Design the rear end of an IP65 servo motor, 5,000 a year. Distances count back from the face on the body, heights from the shaft axis.

- Body: bore 127 mm; four M6 bolts at ±56, ±39 mm, heads 10 mm across, up to 11 kN each.
- Bearing 47 × 14 mm, rear face at 16 mm, fixed both ways; 263 N across.
- Resolver 52.4 mm across, front at 26 mm, turned to set zero, then held.
- Memory board 74 mm across, at 67 mm, on three 25 mm posts.
- Cover: 98 mm spigot at 94.5 mm; M4 screws at ±32.5, ±45 mm.
- Terminal lid: 80 × 52 mm, 70 mm up, centred at 51.5 mm; M4 at ±36 along, ±21.5 across.
- Connector board under it, 61 mm up; M3 at 25 behind that centre, ±17, and 10 ahead, ±13.
- Stator leads must reach the lid; one M4 earth screw.

One casting holds bearing, resolver and terminals in line. Gravity die casting in A356 allows T6 treatment for the bolted plate, and a slide forms the terminal pocket from above.

A 7 mm plate with the body's outline takes the bolts. Behind it a cone leads to a barrel 105 mm across at the cover, where the wall is 3.5 mm. A 4 mm bulkhead carries the bearing hub in front and the resolver hub behind. The bearing sits between a shoulder with a 41 mm bore and a circlip groove, and an O-ring groove keeps its outer ring from creeping.

Six M3 bosses on a 61 mm circle serve the resolver's clamps and the board's posts in turn. A window of about 24 × 21 mm lets the leads through the bulkhead and up into the pocket, where bosses carry the board and a spot-faced earth screw.

The register and the seats of bearing, resolver and cover are turned after casting. Two shallow notches under the barrel's end let a screwdriver lift the cover off its O-ring.

The model, in build123d:

```python
"""Rear housing.

z = 0 is the face on the body, z runs toward the shaft end and Y is up, so the brief's distances back are negative here.
BODY_REAR, BOX_X, REAR_BEARING_X and REAR_BEARING_MID count from the motor's mounting face, 206 ahead of z = 0.
"""

from math import cos, hypot, radians, sin, tan
from build123d import *

POURED_STOCK = 1.2
SLIP = 0.04  # off a spigot's diameter
LEAD = 0.5  # lead-in chamfers
DRAFT, CORE_DRAFT, RIB_DRAFT = 1.5, 2, 3
CORE_D = {3: 2.5, 4: 3.3, 5: 4.2, 6: 5, 8: 6.8}  # tap drills
CLEAR_D = {3: 3.4, 4: 4.5, 6: 6.6}
POINT = 140  # drill point
GROOVE_W = 2.8
GROOVE_DEPTH = 1.5
GROOVE_AT = 2
CREEP_W = 2
CREEP_DEPTH = 1.25
FRAME = 140
REGISTER_L, REGISTER_WALL = 8, 4.5
BODY_REAR = -206
FLAT_W = 52
STEP_FOOT, LOBE_ROOT, LOBE_TIP, GROOVE_FOOT = (FLAT_W / 2, 65.5), (33, 62.5), (44.5, 62), (47.5, 52)
TIE_AT = (56, 39)
TIE_D = 6
TIES = [(i * TIE_AT[0], j * TIE_AT[1]) for i in (1, -1) for j in (1, -1)]
REAR_BORE = 127
PLATE_T, PLATE_GROOVE_FOOT = 7, (46.5, 51)
TIE_SEAT_D, TIE_SEAT_DEPTH = 10.5, 2
CONE_D, CONE_END = 132, 16
BARREL_D, BARREL_L, BARREL_DRAFT = 105, 94.5, 0.55
COVER_BORE, COVER_BORE_L, BARREL_CORE_DRAFT = 98, 6.5, 1.1
PRY_AT, PRY_D, PRY_DEPTH = (24, -49.5), 8, 1.5  # two notches underneath, to lever the cover off
PRY_NOTCHES = [(i * PRY_AT[0], PRY_AT[1]) for i in (1, -1)]
LUG_AT, LUG_R, LUG_BLEND = (32.5, 45), 4, 3
LUGS = [(i * LUG_AT[0], j * LUG_AT[1]) for i in (1, -1) for j in (1, -1)]
PEDESTAL_L, PEDESTAL_R = 91.5, 3
BULKHEAD_T, BULKHEAD_D = 4, 92
REAR_HUB_D, REAR_HUB_FRONT, SHOULDER_D, RELIEF_D = 57, 3, 41, 47
RESOLVER_HUB_D, RESOLVER_SEAT, RESOLVER_HUB_END = 61, 26, 42
BOSS_D, CLAMP_ANGLES, SPACER_ANGLES = 7.5, (60, 180, 300), (0, 120, 240)  # on the resolver hub's rim
WINDOW_W, WINDOW_LOW, WINDOW_HIGH = 25, 35, 57  # for the stator's leads
POCKET_W, POCKET_L, BAY_W, POCKET_FLOOR, BOARD_UP = 45, 62, 32, 38, 61
SHORT_TAP, SHORT_DRILL, LONG_TAP, LONG_DRILL = 8, 10.5, 11, 13.5
BOX_X = -257.5
BOX_W = FLAT_W
LID_SCREW_AT = (36, 21.5)
LID_SCREWS = [(i * LID_SCREW_AT[0], j * LID_SCREW_AT[1]) for i in (1, -1) for j in (1, -1)]
REAR_BEARING = (20, 47, 14)
REAR_BEARING_X = BODY_REAR - CONE_END  # its rear face
REAR_BEARING_MID = REAR_BEARING_X + REAR_BEARING[2] / 2
BORE_CLIP = (49.5, 1.75)
CLIP_PLAY = 0.1
RESOLVER_D = 52.4
BOARD_SCREWS, BLOCK_POSTS = ([(x, j * y) for j in (1, -1)] for x, y in ((-25, 17), (10, 13)))
BOARD_HOLES = BOARD_SCREWS + BLOCK_POSTS
EARTH_AT, EARTH_BOSS_D, EARTH_SPOT_D, EARTH_UP = (24.5, -16.5), 8, 10, BOARD_UP - 0.8  # spot-faced, and masked from the paint
LOW = (Align.CENTER, Align.CENTER, Align.MIN)
HIGH = (Align.CENTER, Align.CENTER, Align.MAX)


def lean(depth, angle):
    """How far a drafted wall moves over that depth."""
    return depth * tan(radians(angle))


def polar(r, angle):
    return r * cos(radians(angle)), r * sin(radians(angle))


def from_axis(point):
    return hypot(point.X, point.Y)


def turned(x, y, angle):
    return x * cos(radians(angle)) - y * sin(radians(angle)), x * sin(radians(angle)) + y * cos(radians(angle))


def outline(corners, plane=Plane.XY):
    """A sketch through corners (x, y) or (x, y, radius)."""
    with BuildSketch(plane) as sketch:
        Polygon(*[c[:2] for c in corners], align=None)
        for radius in sorted({c[2] for c in corners if len(c) > 2}):
            round_ones = [Vector(*c[:2]) for c in corners if c[2:] == (radius,)]
            fillet([v for v in sketch.vertices() if any((Vector(v) - corner).length < 0.001 for corner in round_ones)], radius)
    return sketch.sketch


def section(corners):
    """A half section (radius, z) to revolve about Z."""
    return outline(corners, Plane.XZ)


def both_sides(half):
    """Corners above the X axis, and their mirror images below it."""
    return half + [(c[0], -c[1], *c[2:]) for c in reversed(half)]


def body_corners(flat=FRAME / 2, proud=0.0, groove_foot=GROOVE_FOOT):
    """The body's outline: four flats, and in each corner two lobes with the groove for a mounting screw between them."""
    half = [(FLAT_W / 2 + proud, flat, 0.8), (STEP_FOOT[0] + proud, STEP_FOOT[1] + proud, 0.8), (LOBE_ROOT[0], LOBE_ROOT[1] + proud, 8),
            (LOBE_TIP[0] + proud, LOBE_TIP[1] + proud, 2.5), (groove_foot[0] + proud, groove_foot[1] + proud / 2, 4)]
    corner = half + [(y, x, r) for x, y, r in reversed(half)]
    return [(*turned(x, y, -90 * k), r) for k in range(4) for x, y, r in corner]


def tapped_hole(d, thread, depth, point=POINT):
    """A blind tapped hole from z = 0 downward, with its drill's point."""
    r = CORE_D[d] / 2
    with BuildPart() as hole:
        revolve(section([(0, 0), (d / 2, 0), (d / 2, -thread), (r, -thread), (r, -depth), (0, -depth - lean(r, 90 - point / 2))]), Axis.Z)
    return hole.part


def register_corners(bore, face, way, length=REGISTER_L):
    """The outside of a spigot with its O-ring groove and lead-in, from its root at z = face toward way (1 or -1)."""
    r, root = (bore - SLIP) / 2, bore / 2 - GROOVE_DEPTH
    steps = [(r, 0), (r, GROOVE_AT), (root, GROOVE_AT), (root, GROOVE_AT + GROOVE_W), (r, GROOVE_AT + GROOVE_W), (r, length - LEAD), (r - LEAD, length)]
    return [(x, face + way * z) for x, z in steps]


def creep_groove(seat, middle):
    """Corners of the O-ring's groove in a bearing seat of that radius, toward -z."""
    front, rear = middle + CREEP_W / 2, middle - CREEP_W / 2
    return [(seat, front), (seat + CREEP_DEPTH, front), (seat + CREEP_DEPTH, rear), (seat, rear)]


def on_pedestal(up):
    """A level plane in the rear housing, that far above the axis, with the terminal box's x and y."""
    return Plane((0, up, BOX_X - BODY_REAR), x_dir=(0, 0, 1), z_dir=(0, 1, 0))


def pocket_plan(inset=0.0):
    """The pedestal's opening, with a bay between the lid screws at each end."""
    bay = [(x - inset, y - inset, r) for x, y, r in ((LID_SCREW_AT[0], BAY_W / 2, 2), (POCKET_L / 2, BAY_W / 2, 2.5), (POCKET_L / 2, POCKET_W / 2, 2))]
    return both_sides(bay + [(-x, y, r) for x, y, r in reversed(bay)])


def pedestal_pocket():
    """The room under the lid: open to the barrel, with bosses for the connector board and the earth screw."""
    top, drop = FRAME / 2 + POURED_STOCK, BOARD_UP - POCKET_FLOOR
    side, end = POCKET_W / 2 - 0.8, POCKET_L / 2 - 0.8
    well = both_sides([(end, side, 2), (-end, side, 2), (-end, BAY_W / 2 - 3, 1.5), (0.8 - LID_SCREW_AT[0], BAY_W / 2 - 3, 2)])
    with BuildPart() as pocket:
        extrude(outline(pocket_plan(), on_pedestal(top)), amount=BOARD_UP - top, taper=RIB_DRAFT)
        with BuildSketch(on_pedestal(BOARD_UP)):
            add(outline(well))
            for (x, y), d in [(at, BOSS_D) for at in BOARD_SCREWS] + [(EARTH_AT, EARTH_BOSS_D)]:
                with Locations((x * 1.2, y * 1.3)):
                    RectangleRounded(abs(x) * 0.4 + d, abs(y) * 0.6 + d, d / 2 - 0.5, mode=Mode.SUBTRACT)
            for x, y in BLOCK_POSTS:
                with Locations((x, y * 1.5)):
                    RectangleRounded(BOSS_D, abs(y) + BOSS_D, BOSS_D / 2 - 0.5, mode=Mode.SUBTRACT)
        extrude(amount=-drop, taper=CORE_DRAFT)
    return pocket.part


def lead_window():
    """The way of the stator's leads through cone and bulkhead."""
    with BuildPart() as window:
        with BuildSketch(Plane.XY.offset(-PLATE_T + 2)):
            with Locations((0, (WINDOW_LOW + WINDOW_HIGH) / 2)):
                RectangleRounded(WINDOW_W, WINDOW_HIGH - WINDOW_LOW, 5)
        extrude(amount=-CONE_END - 2, taper=2.5)
    return window.part


def rear_housing_casting():
    """z = 0 is the face that meets the body."""
    end, bulkhead, hub_end = -BARREL_L - POURED_STOCK, -CONE_END - BULKHEAD_T, -RESOLVER_HUB_END - POURED_STOCK
    grow = lean(BARREL_L - PLATE_T, BARREL_DRAFT)
    register, inside, mouth = REAR_BORE / 2 + POURED_STOCK, REAR_BORE / 2 - REGISTER_WALL, COVER_BORE / 2 - POURED_STOCK
    seat, resolver = REAR_BEARING[1] / 2 - POURED_STOCK, RESOLVER_D / 2 - POURED_STOCK
    with BuildPart() as housing:
        extrude(outline(body_corners(groove_foot=PLATE_GROOVE_FOOT), Plane.XY.offset(POURED_STOCK)), amount=-PLATE_T - POURED_STOCK, taper=CORE_DRAFT)
        # Register, cone and barrel
        revolve(section([(0, REGISTER_L + POURED_STOCK), (register, REGISTER_L + POURED_STOCK),
                         (register + lean(REGISTER_L, DRAFT), POURED_STOCK), (CONE_D / 2, POURED_STOCK), (CONE_D / 2, -PLATE_T),
                         (BARREL_D / 2 + lean(BARREL_L - CONE_END, BARREL_DRAFT), -CONE_END, 4), (BARREL_D / 2, end), (0, end)]), Axis.Z)
        # The four ribs for the cover screws are the corners of one block
        with BuildSketch(Plane.XY.offset(-PLATE_T)):
            RectangleRounded(2 * (LUG_AT[0] + LUG_R + grow), 2 * (LUG_AT[1] + LUG_R + grow), LUG_R + grow)
        extrude(amount=end + PLATE_T, taper=BARREL_DRAFT)
        along = housing.edges().filter_by(lambda e: e.length > BARREL_L / 2 and -BARREL_L < e.center().Z < -CONE_END and abs(e.center().Y) > 1)
        fillet(along.filter_by(lambda e: abs(from_axis(e.center()) - BARREL_D / 2) < 1), LUG_BLEND)
        # Pedestal
        half = BOX_W / 2 + grow / 2
        extrude(outline([(half, POURED_STOCK), (half - grow, -PEDESTAL_L, PEDESTAL_R), (grow - half, -PEDESTAL_L, PEDESTAL_R), (-half, POURED_STOCK)],
                        Plane.XZ.offset(-POCKET_FLOOR)),
                amount=POCKET_FLOOR - FRAME / 2 - POURED_STOCK)
        # Front room with the bearing hub, and the barrel's room with the resolver hub
        revolve(section([(0, REGISTER_L + 2), (inside, REGISTER_L + 2), (inside - lean(REGISTER_L + PLATE_T, 2.5), 1 - PLATE_T, 2), (BULKHEAD_D / 2, -CONE_END, 2),
                         (REAR_HUB_D / 2 + lean(CONE_END + REAR_HUB_FRONT, DRAFT), -CONE_END, 1.5),
                         (REAR_HUB_D / 2, REAR_HUB_FRONT + POURED_STOCK), (seat, REAR_HUB_FRONT + POURED_STOCK),
                         (seat - lean(CONE_END + REAR_HUB_FRONT, 2.2), POURED_STOCK - CONE_END),
                         (SHOULDER_D / 2 - POURED_STOCK + 0.2, POURED_STOCK - CONE_END), (SHOULDER_D / 2 - POURED_STOCK, bulkhead),
                         (RELIEF_D / 2 - lean(RESOLVER_SEAT + bulkhead, 4), bulkhead, 1), (RELIEF_D / 2, -RESOLVER_SEAT - POURED_STOCK),
                         (resolver - lean(RESOLVER_HUB_END - RESOLVER_SEAT, 2.4), -RESOLVER_SEAT - POURED_STOCK), (resolver, hub_end),
                         (RESOLVER_HUB_D / 2, hub_end), (RESOLVER_HUB_D / 2 + lean(bulkhead - hub_end, DRAFT), bulkhead, 1.5),
                         (mouth - lean(bulkhead - end, BARREL_CORE_DRAFT), bulkhead, 2), (mouth, end), (0, end)]), Axis.Z, mode=Mode.SUBTRACT)
        with Locations((0, 0, bulkhead + 1)):
            with PolarLocations(RESOLVER_HUB_D / 2, len(CLAMP_ANGLES + SPACER_ANGLES)):
                Cone(BOSS_D / 2, BOSS_D / 2 + lean(bulkhead - hub_end, DRAFT), bulkhead + 1 - hub_end, align=HIGH)
        add(lead_window(), mode=Mode.SUBTRACT)
        add(pedestal_pocket(), mode=Mode.SUBTRACT)
    return housing.part


seat, resolver, mouth = REAR_BEARING[1] / 2, (RESOLVER_D + SLIP) / 2, COVER_BORE / 2
clip = REAR_BEARING[2] - CONE_END
with BuildPart() as housing:
    add(rear_housing_casting())
    # Face and register
    revolve(section([(FRAME, 0), *register_corners(REAR_BORE, 0, 1), (REAR_HUB_D, REGISTER_L), (REAR_HUB_D, 15), (FRAME, 15)]), Axis.Z, mode=Mode.SUBTRACT)
    # Bearing seat with its grooves for circlip and O-ring, and resolver seat
    revolve(section([(0, 6), (REAR_HUB_D / 2 + 1, 6), (REAR_HUB_D / 2 + 1, REAR_HUB_FRONT), (seat + LEAD, REAR_HUB_FRONT), (seat, REAR_HUB_FRONT - 2 * LEAD),
                     (seat, clip + BORE_CLIP[1] + CLIP_PLAY), (BORE_CLIP[0] / 2, clip + BORE_CLIP[1] + CLIP_PLAY), (BORE_CLIP[0] / 2, clip), (seat, clip),
                     *creep_groove(seat, REAR_BEARING_MID - BODY_REAR),
                     (seat, -CONE_END), (SHOULDER_D / 2, -CONE_END), (SHOULDER_D / 2, -RESOLVER_SEAT), (resolver, -RESOLVER_SEAT),
                     (resolver, LEAD - RESOLVER_HUB_END), (resolver + LEAD, -RESOLVER_HUB_END), (RESOLVER_HUB_D / 2 + BOSS_D, -RESOLVER_HUB_END),
                     (RESOLVER_HUB_D / 2 + BOSS_D, -RESOLVER_HUB_END - 2), (0, -RESOLVER_HUB_END - 2)]), Axis.Z, mode=Mode.SUBTRACT)
    # Seat of the cover
    revolve(section([(0, COVER_BORE_L - BARREL_L), (mouth, COVER_BORE_L - BARREL_L), (mouth, 2 * LEAD - BARREL_L), (mouth + LEAD, -BARREL_L), (FRAME, -BARREL_L),
                     (FRAME, -BARREL_L - 2), (0, -BARREL_L - 2)]), Axis.Z, mode=Mode.SUBTRACT)
    with Locations((0, FRAME / 2, 0)):
        Box(FRAME, 2, 3 * BARREL_L, align=(Align.CENTER, Align.MIN, Align.CENTER), mode=Mode.SUBTRACT)
    with Locations(*[Location((x, y, TIE_SEAT_DEPTH - PLATE_T), (180, 0, 0)) for x, y in TIES]):
        CounterBoreHole(CLEAR_D[TIE_D] / 2, TIE_SEAT_D / 2, 0, PLATE_T)
    with Locations(*[Location((x, y, -BARREL_L), (180, 0, 0)) for x, y in LUGS]):
        add(tapped_hole(4, LONG_TAP, LONG_DRILL), mode=Mode.SUBTRACT)
    with Locations(*[(x, y, -BARREL_L) for x, y in PRY_NOTCHES]):
        Cylinder(PRY_D / 2, PRY_DEPTH, align=LOW, mode=Mode.SUBTRACT)
    with Locations(*[Location((*polar(RESOLVER_HUB_D / 2, a), -RESOLVER_HUB_END), (180, 0, 0)) for a in CLAMP_ANGLES + SPACER_ANGLES]):
        add(tapped_hole(3, SHORT_TAP, SHORT_DRILL), mode=Mode.SUBTRACT)
    with Locations(on_pedestal(FRAME / 2)), Locations(*LID_SCREWS):
        add(tapped_hole(4, LONG_TAP, LONG_DRILL), mode=Mode.SUBTRACT)
    with Locations(on_pedestal(BOARD_UP)), Locations(*BOARD_HOLES):
        add(tapped_hole(3, SHORT_TAP, SHORT_DRILL), mode=Mode.SUBTRACT)
    with Locations(on_pedestal(EARTH_UP)), Locations(EARTH_AT):
        Cylinder(EARTH_SPOT_D / 2, FRAME / 2 - EARTH_UP, align=LOW, mode=Mode.SUBTRACT)
        add(tapped_hole(4, LONG_TAP, LONG_DRILL), mode=Mode.SUBTRACT)

result = housing.part
```
